This is the right half of the gearbox housing in a 20 g robot mouse for cats, 300,000 a year. On its joint face, as (rearward, up) in mm from a 1.5 mm axle at 440 rpm, it holds 1 mm steel gear pins at (−4.93, 2.20), (−2.07, 6.78), (4.94, −0.35) and (9.96, −1.23), for gears up to 8.5 mm across, and the end of a 6 mm motor at (3.33, 6.78), whose face lies 5 mm deep. A 2 mm tail shaft with a 2.8 mm collar lies in the joint face, rising at 50° through (9.96, −1.23), with a 1.2 mm journal 3 mm below that point; this half takes 25 N along it, or 26 N across it just above the collar when the tail is pulled straight back. The left half has holes for 1.7 mm screws at (−8.4, 10.4) and (8.4, 5.8), a belly plate closes the box 4.5 mm below the axle, and a wheel starts 8.3 mm from the joint. In front, a cell bay starts 7 mm from the axle, at first only up to 2.3 mm below it; its two round pockets, one on each side of the joint, start 8.1 mm from the axle and stand up to 3.9 mm above it, and the gear at (−4.93, 2.20) reaches 9.2 mm forward into the hollow between them; behind, the body's shell leaves 14.1 mm from the axle at the joint, and 11.3 mm at 6.1 mm from the joint.

Every shaft has a seat in this one moulding, so the gear distances depend little on how the halves meet. Acetal lets plain bores serve as bearings: the axle runs in a 1.56 mm bore, 2.9 mm long behind its lead-in.

The pins press into 0.98 mm seats, down to shoulders that set their height. All gears can then be loaded from the open side. The seat at (−2.07, 6.78) is only 1.1 mm deep, so that pin's far end needs support from the left half.

A 6.04 mm seat, 1.1 mm deep, centres the motor's end. Half a saddle holds the tail shaft, and its collar bears on about 1.4 mm²: 25 N gives 18 MPa. The pull straight back presses the shaft on 1.25 mm² of the saddle: 26 N gives 21 MPa. A finger closes the lower journal's bearing.

Walls are 1 mm, but only about 0.4 mm is left between the pin seat at (−4.93, 2.20) and the pocket of the gear beside it, and about 0.5 mm of the motor's seat where the gear at (4.94, −0.35) passes it. The bottom is left open because the belly plate closes it; the front, up to 4.4 mm above the axle, and the low part of the back are open too, against the cell bay and the shell. All seats lie in the line of draw. The two screws form their own threads in 1.35 mm pilots.

The part in FreeCAD (millimetres):

```python
"""Gear case. The right half. Its four pins are pressed in, and their gears are put on them in the open."""

import math
import FreeCAD as App
import Part
from FreeCAD import Vector

WALL = 1.0
DRAFT = 1  # degrees
PLAY = 0.1  # between mouldings that sit together
RUN = 0.06  # on the diameter of a running fit
GRIP = 0.04  # on the diameter of a press fit
SNUG = 0.02  # the same for pins of 1 mm, and where a flat or a shoulder takes the load
LEAD_IN = 0.3
BELLY = 1.5  # floor clearance
RIM = BELLY + WALL  # the top of the chassis plate
ROWS = [  # y, half width, height of the back, fullness of the section
    (1, 3.6, 6.3, 2.0), (3, 6.4, 9.4, 2.0), (6, 8.8, 12.2, 2.0), (10.5, 11.5, 15.5, 2.0), (15.5, 13.8, 18.1, 2.1),
    (20, 15.2, 19.5, 2.2), (24, 16.1, 21.2, 2.2), (28, 16.8, 22.7, 2.2), (32, 17.3, 23.4, 2.2), (41.5, 18.6, 23.8, 2.25),
    (48, 17.6, 22.9, 2.25), (54, 15.2, 20.7, 2.25), (58.5, 12.2, 17.8, 2.2), (62.5, 7.5, 12.6, 2.1), (64.3, 3.9, 7.6, 2.0)]
BACK_Z = max(row[2] for row in ROWS)
AXLE_Y, AXLE_D = 48, 1.5
WHEEL_D, WHEEL_W, TRACK = 14, 2.6, 19.2
MODULE = 0.3
PINION, GEAR = (9, 0.4, 1.75), (27, -0.4, 4.23)
AXLE_PINION, IDLER_GEAR, TAIL_GEAR = (11, 0.3, 2.04), (22, -0.3, 3.51), (12, 0.3, 2.19)
STAGE_ANGLES = (156, 58, 0)  # axle to second gear, second to first gear, first gear to motor
IDLER_ANGLES = (-4, -10)  # axle to idler, idler to tail pinion
FACE, GAP, GEAR_ROOM = 1.0, 0.2, 0.3
CASE_RIGHT = -5
IDLER_X = CASE_RIGHT + PLAY  # the right faces of the wheels
AXLE_GEAR_X = IDLER_X + FACE + GAP
SECOND_X, FIRST_X = -1.9, -6.4
PINIONS_X = (AXLE_GEAR_X - PLAY, SECOND_X + FACE + PLAY)  # where the pinions of the second and the first gear end
CHAMBER_X = FIRST_X - GEAR_ROOM
PIN_D = 1.0
PIN_X, TAIL_PIN_X, PIN_LIP, PIN_VENT = -7.6, -6.8, 0.4, 0.5  # the shoulders that they are pressed down to
BOSS_D = 2.9
MOTOR_D = 6
MOTOR_X = CASE_RIGHT
MOTOR_SEAT_L = 1.1
CASE_FOOT, CASE_CORNER, CASE_EDGE, CASE_FRONT = (-7.5, 14), 0.5, 0.7, -6.7
CASE_REAR = [(1.2, 14.1), (6.1, 11.3)]  # its outline in plan, inside the rump: from the joint face, behind the axle
CASE_SCREWS = [(-8.4, 10.4), (8.4, 5.8)]
CASE_SCREW_SEAT = 3
AXLE_Z = WHEEL_D / 2
WHEEL_IN = (TRACK - WHEEL_W) / 2
HUB_R = 1.7
TAIL_RISE = 50  # so steep that the bent tail sweeps a wide cone: under the upturned mouse, and clear of the floor when it is upright
CROWN_R = 3.55
CROWN_BACK = 2.8
COLLAR = (2.3, 2.95)
SHAFT_D, SADDLE = 2.0, (COLLAR[1] + PLAY, 4.3)  # the end float lets the bevel wheel back out of a tight mesh
PIVOT_D, PIVOT = 1.2, (-3.45, -2.4)  # the lower journal
TAIL_BEND = 7.3
BOARD_Z = 11.4
SCREW_D = 1.7
PILOT_D = 1.35


def polar(r, degrees):
    return Vector(r * math.cos(math.radians(degrees)), r * math.sin(math.radians(degrees)), 0)


def stage(driver, follower, degrees):
    """From one gear's centre to the next."""
    return polar(MODULE * (driver[0] + follower[0]) / 2, degrees)


SECOND = stage(GEAR, PINION, STAGE_ANGLES[0])
FIRST = SECOND + stage(GEAR, PINION, STAGE_ANGLES[1])
MOTOR = FIRST + stage(GEAR, PINION, STAGE_ANGLES[2])
IDLER = stage(AXLE_PINION, IDLER_GEAR, IDLER_ANGLES[0])
APEX = IDLER + stage(IDLER_GEAR, TAIL_GEAR, IDLER_ANGLES[1])
CASE_FLOOR = RIM - AXLE_Z


def lean(height):
    return abs(height) * math.tan(math.radians(DRAFT))


def post(at, d, foot, tip):
    """A boss along z, of diameter d at its tip, with draft toward its foot."""
    radii = (d / 2 + lean(tip - foot), d / 2)[::1 if tip > foot else -1]
    base = Vector(at[0], at[1], min(foot, tip))
    cone = Part.makeCone(radii[0], radii[1], abs(tip - foot), base)
    # the seam faces the first gear, where the walls cover it
    seam = math.degrees(math.atan2(FIRST.y - at[1], FIRST.x - at[0]))
    return cone.rotated(base, Vector(0, 0, 1), seam)


def rod(at, d, z0, z1):
    """A plain round seat or pin along z."""
    return Part.makeCylinder(d / 2, abs(z1 - z0), Vector(at[0], at[1], min(z0, z1)))


def block(xs, ys, zs):
    sizes = [abs(b - a) for a, b in (xs, ys, zs)]
    return Part.makeBox(*sizes, Vector(min(xs), min(ys), min(zs)))


def bore(at, d, mouth, end, lead=LEAD_IN):
    """A seat with a lead-in at its mouth."""
    start, way = Vector(at[0], at[1], mouth), Vector(0, 0, math.copysign(1, end - mouth))
    seat = Part.makeCylinder(d / 2, abs(end - mouth), start, way)
    return seat.fuse(Part.makeCone(d / 2 + lead, d / 2, lead, start, way))


def hull(circles, grow, z):
    """The outline of a band round the circles (centre, radius), which are given counter-clockwise."""
    edges, count = [], len(circles)
    ways = []
    for (a, ra), (b, rb) in zip(circles, circles[1:] + circles[:1]):
        ways.append(math.degrees(math.atan2((b - a).y, (b - a).x) - math.acos((ra - rb) / (b - a).Length)))

    def on(k, angle):
        centre, r = circles[k % count]
        return centre + polar(r + grow, angle) + Vector(0, 0, z)

    for k in range(count):
        turn = (ways[k] - ways[k - 1]) % 360
        edges.append(Part.Arc(on(k, ways[k - 1]), on(k, ways[k] - turn / 2), on(k, ways[k])).toShape())
        edges.append(Part.LineSegment(on(k, ways[k]), on(k + 1, ways[k])).toShape())
    return Part.Wire(edges)


def tub(circles, grow, mouth, floor, edge=0):
    """With draft from its floor, whose edge may be chamfered."""
    rows = [(grow + lean(mouth - floor), mouth), (grow, floor - math.copysign(edge, floor - mouth)), *([(grow - edge, floor)] if edge else [])]
    return Part.makeLoft([hull(circles, *row) for row in rows], True, True)


def by_tail(station, forward):
    """A place in the case's sketches: along the tail shaft, and square to it, up and forward."""
    return APEX + polar(station, TAIL_RISE) + polar(forward, TAIL_RISE + 90)


def along_tail(sides, z0, z1):
    """A rib of the case, between two stations and two distances from the tail shaft."""
    (near, far), (back, forward) = sides
    corners = [by_tail(*at) + Vector(0, 0, z0) for at in ((near, back), (far, back), (far, forward), (near, forward))]
    return Part.Face(Part.makePolygon(corners + corners[:1])).extrude(Vector(0, 0, z1 - z0))


GEAR_R = GEAR[2] + GEAR_ROOM
FOOT = [(Vector(y, CASE_FLOOR - WALL, 0), CASE_CORNER) for y in CASE_FOOT]
HOODS = [[FOOT[0], (Vector(IDLER.x, CASE_FLOOR - WALL, 0), CASE_CORNER), (MOTOR, MOTOR_D / 2 + PLAY), (FIRST, GEAR_R), (SECOND, GEAR_R)],
         [*FOOT, *((by_tail(SADDLE[0] + PLAY - CASE_CORNER, forward), CASE_CORNER) for forward in (-CROWN_R - WALL, 2 * CROWN_R + WALL))]]
CHAMBER = [(FIRST, GEAR_R), (MOTOR, PINION[2] + GEAR_ROOM)]
SHAFT_IN_CASE = App.Placement(APEX, App.Rotation(Vector(0, 0, 1), polar(1, TAIL_RISE - 90), polar(1, TAIL_RISE), "ZXY"))
PIVOT_R = (PIVOT_D + RUN) / 2
PIN_SEATS = [(FIRST, FIRST_X - PLAY, PIN_X), (SECOND, PINIONS_X[0] - PLAY, PIN_X), (IDLER, CASE_RIGHT, PIN_X), (APEX, IDLER_X - SNUG, TAIL_PIN_X)]  # mouth, end


def hood(body, inside, boss):
    """What both halves begin with: the hood, the screws' bosses and half of the tail shaft's upper bearing."""
    side = math.copysign(1, inside)
    front, rear = (Vector(x, y, 0) for x, y in CASE_SCREWS)
    for circles in HOODS:
        body = body.fuse(tub(circles, WALL, 0, inside + side * WALL, edge=CASE_EDGE))
    body = body.fuse(tub([(front, SCREW_D), (FIRST, GEAR_R)], 0, 0, side * WALL))
    body = body.fuse(tub([(front, WALL / 2), (FIRST, WALL / 2)], 0, 0, boss))
    body = body.fuse(tub([(rear, SCREW_D), (by_tail(SADDLE[1] - WALL / 2, SHAFT_D), WALL / 2)], 0, 0, side * CASE_SCREW_SEAT))  # takes a pull on the tail to the screw
    for at in CASE_SCREWS:
        body = body.fuse(post(at, 2 * SCREW_D, 0, boss))
    for circles in HOODS:
        body = body.cut(tub(circles, 0, 0, inside))
    body = body.fuse(post(rear, 2 * SCREW_D - GAP, inside, 0))
    body = body.fuse(along_tail([(SADDLE[0], SADDLE[1]), (-SHAFT_D, SHAFT_D)], 0, inside))
    shaft = rod((0, 0), SHAFT_D + RUN, CROWN_BACK, TAIL_BEND)
    return body.cut(shaft.transformed(SHAFT_IN_CASE.toMatrix()))


def rump():
    """What lies behind the case."""
    edge = [*CASE_REAR, (TRACK, CASE_REAR[-1][1]), (TRACK, AXLE_Y)]
    corners = [Vector(y, -BACK_Z, x) for x, y in (*edge, *((-x, y) for x, y in edge[::-1]))]
    return Part.Face(Part.makePolygon(corners + corners[:1])).extrude(Vector(0, 2 * BACK_Z, 0))


def trim_case(body):
    """The chassis closes the case from below, the cell bay in front and the shell behind."""
    body = body.cut(block((-AXLE_Y, AXLE_Y), (CASE_FLOOR, -AXLE_Y), (-TRACK, TRACK)))
    body = body.cut(block((-AXLE_Y, CASE_FRONT), (CASE_FLOOR, BOARD_Z - AXLE_Z), (-TRACK, TRACK)))
    return body.cut(rump())


case = tub(CHAMBER, WALL - PLAY, CASE_RIGHT, CHAMBER_X - WALL + PLAY, edge=CASE_EDGE)
case = hood(case, CASE_RIGHT, CASE_RIGHT)
case = case.fuse(rod(MOTOR, MOTOR_D + 2 * WALL, CASE_RIGHT, MOTOR_X + MOTOR_SEAT_L))  # the seat that holds the pinion in mesh
case = case.cut(bore(MOTOR, MOTOR_D + GRIP, MOTOR_X + MOTOR_SEAT_L, MOTOR_X))
case = case.cut(rod(IDLER, 2 * (IDLER_GEAR[2] + GEAR_ROOM), CASE_RIGHT, MOTOR_X + MOTOR_SEAT_L))
case = case.fuse(rod((0, 0), 2 * HUB_R, PLAY - WHEEL_IN, CASE_RIGHT))
case = case.fuse(rod(SECOND, BOSS_D, CASE_RIGHT, PINIONS_X[0] - PLAY))
for at, _, end in PIN_SEATS:
    case = case.fuse(rod(at, BOSS_D - GAP, end - PIN_LIP, CASE_RIGHT))
case = case.cut(tub(CHAMBER, -PLAY, PINIONS_X[0], CHAMBER_X))
case = case.fuse(rod(FIRST, BOSS_D - GAP, CHAMBER_X, FIRST_X - PLAY))
case = case.fuse(rod(APEX, BOSS_D - GAP, CASE_RIGHT, IDLER_X - SNUG))
for at, mouth, end in PIN_SEATS:
    case = case.cut(bore(at, PIN_D - SNUG, mouth, end))
    case = case.cut(rod(at, PIN_VENT, end, end - PIN_LIP))
case = case.cut(bore((0, 0), AXLE_D + RUN, CASE_RIGHT, -WHEEL_IN))
for at in CASE_SCREWS:
    case = case.cut(bore(at, PILOT_D, 0, CASE_RIGHT - WALL))
case = case.fuse(along_tail([PIVOT, (-PIVOT_R, PIVOT_R)], CASE_RIGHT, -PIVOT_R))  # the finger that shuts the tail shaft's lower bearing
case = trim_case(case)

result = case.removeSplitter()
Part.show(result)
```
